Under the top of a bench stirrer, a small motor hangs upright from this part, which in turn hangs in four rubber grommets that keep the hum out of the case. From the motor's axis, the grommets sit at the corners of a 76 × 40 mm rectangle; each has a 9 mm waist in a groove 2 mm wide, and flanges of 12 mm. The motor, 42 mm across, lies below with a centring spigot 16 mm across and 2 mm high, and three M3 threads on a 28 mm circle, one of them on the rectangle's short centreline. Motor and rotor weigh 300 g and react 19 mN m. The air inside is dry; 8,000 a year.

The grommets' groove settles the thickness: flat 2 mm sheet fills it, and no bends are needed. It is ample for the load. With 3 N at the middle of a 76 mm span, the weakest section, through the spigot hole and one screw hole, sees 57 N mm / 24.4 mm³ = 2.3 MPa.

I use galvanised steel, pierced and blanked in one stroke, so all eight holes keep their places relative to each other. The centre hole is 16.2 mm, 0.1 mm a side round the spigot, and it keeps the motor within 0.1 mm of centre. The 3.2 mm screw holes have the same play round M3, so the screws can share in the centring.

The blank is 92 × 56 mm with 8 mm corners struck from the grommet centres. That leaves an even 3.5 mm of metal outside each 9 mm hole and supports the whole flange.

The part in FreeCAD (millimetres):

```python
"""Motor bracket."""

import math

import FreeCAD as App
import Part
from FreeCAD import Vector

SCREW_HOLE = 3.2
MOTOR_PCD = 28
MOTOR_PILOT = 16
BRACKET, BRACKET_R, MOUNT_PITCH = (92, 56, 2), 8, (76, 40)
GROMMET_WAIST = 9
MOUNTS = [Vector(x * MOUNT_PITCH[0] / 2, y * MOUNT_PITCH[1] / 2, 0) for x in (-1, 1) for y in (-1, 1)]
MOTOR_SCREWS = [
    Vector(MOTOR_PCD / 2 * math.cos(math.radians(a)), MOTOR_PCD / 2 * math.sin(math.radians(a)), 0)
    for a in (90, 210, 330)
]
BRACKET_HOLES = [(MOTOR_PILOT + 0.2, Vector()), *[(SCREW_HOLE, place) for place in MOTOR_SCREWS], *[(GROMMET_WAIST, place) for place in MOUNTS]]

bracket = Part.makeBox(*BRACKET, Vector(-BRACKET[0] / 2, -BRACKET[1] / 2, 0))
corners = [e for e in bracket.Edges if e.BoundBox.ZLength > BRACKET[2] / 2]
bracket = bracket.makeFillet(BRACKET_R, corners)
bracket = bracket.cut([Part.makeCylinder(d / 2, BRACKET[2], place) for d, place in BRACKET_HOLES])

result = bracket
Part.show(result)
```
